The lifting column of a service robot is dressed by two telescoping sleeves. This is the fixed outer one; it keeps hands away from the moving mechanism and carries none of the lift's load.

Datum: the deck's top face, on the column's centre.
- It stands on the deck.
- The inner sleeve, 236 x 120 mm with 28 mm corners, moves up and down inside it. At the top of the stroke its lower edge is 351.5 mm above the deck, and no gap may open there.
- A separate rim, 12 mm high, closes the top, and a collar, screwed to the deck, hides the foot and holds it there. Both will be shaped to suit your section.
- The section must stay within 280 x 160 mm, to leave the deck free.

People will lean on it and bump it with boxes. Dry rooms; 50 robots a year.

The inner sleeve sets both the section and the height. I leave about 9 mm to it in front and behind and 11 mm at the sides, so a wall pushed in by a hand doesn't rub at once. That makes 260 x 140 mm outside, with 38 mm corners.

The sleeve is 384.5 mm high. With the rim on top it reaches 396.5 mm, so at full lift the two sleeves still overlap by 45 mm.

It is one blank of 1.2 mm 5052, about 731 mm round, cut by laser, rolled at four corners and welded along one seam. An extrusion this wide would need a die for about 19 m a year. The sheet weighs about 0.9 kg. Thin flat sides are soft at their free edges, so rim and collar are glued on and stiffen both ends. No holes are needed. It is painted black.

The model, in build123d:

```python
"""Outer sleeve. z = 0 is the floor: the deck's top face, on which the sleeve stands, is at z = 243.5, and DECK_Z is the top of the 1.5 mm mat on it."""

import math
from build123d import *

DECK_Z = 245
MAT_T = 1.5
OUTER_W, OUTER_D, OUTER_R, OUTER_T, OUTER_TOP, RIM_H = 260, 140, 38, 1.2, 640, 12
ADD = Mode.ADD
X, Y, Z = Vector(1, 0, 0), Vector(0, 1, 0), Vector(0, 0, 1)


def outline(*corners):
    """A sketch through corners (u, v), or (u, v, r) where they are rounded."""
    points, runs = [Vector(c[0], c[1]) for c in corners], []
    for k, p in enumerate(points):
        a, b = (points[k - 1] - p).normalized(), (points[(k + 1) % len(points)] - p).normalized()
        r, half = corners[k][2] if len(corners[k]) > 2 else 0, math.radians(a.get_angle(b)) / 2
        runs.append([p + a * (r / math.tan(half)), p + (a + b).normalized() * (r / math.sin(half) - r), p + b * (r / math.tan(half))] if r else [p])
    return joined(runs)


def joined(runs):
    edges = []
    for run, after in zip(runs, runs[1:] + runs[:1]):
        if len(run) == 3:
            edges.append(Edge.make_three_point_arc(*run))
        if (after[0] - run[-1]).length > 1e-6:
            edges.append(Edge.make_line(run[-1], after[0]))
    return Face(Wire(edges))


def rect(u0, u1, v0, v1, r=0):
    return outline((u0, v0, r), (u1, v0, r), (u1, v1, r), (u0, v1, r))


def oblong(w, h, r, inset=0, v=0):
    return rect(inset - w / 2, w / 2 - inset, v + inset - h / 2, v + h / 2 - inset, r - inset)


def across(axis, at):
    """The sketch plane across an axis: (y, z) across x, (x, z) across y, (x, y) across z."""
    return {"x": Plane.YZ.offset(at), "y": Plane.XZ.offset(-at), "z": Plane.XY.offset(at)}[axis]


def slab(sketch, axis, start, end, mode=ADD):
    """Extrudes a sketch, or a list of sketches, along an axis."""
    faces = [across(axis, start) * f for s in (sketch if isinstance(sketch, list) else [sketch]) for f in s.faces()]
    extrude(faces, amount=end - start, dir={"x": X, "y": Y, "z": Z}[axis], mode=mode)


with BuildPart() as sleeve:
    slab(oblong(OUTER_W, OUTER_D, OUTER_R) - oblong(OUTER_W, OUTER_D, OUTER_R, OUTER_T), "z", DECK_Z - MAT_T, OUTER_TOP - RIM_H)

result = sleeve.part
```
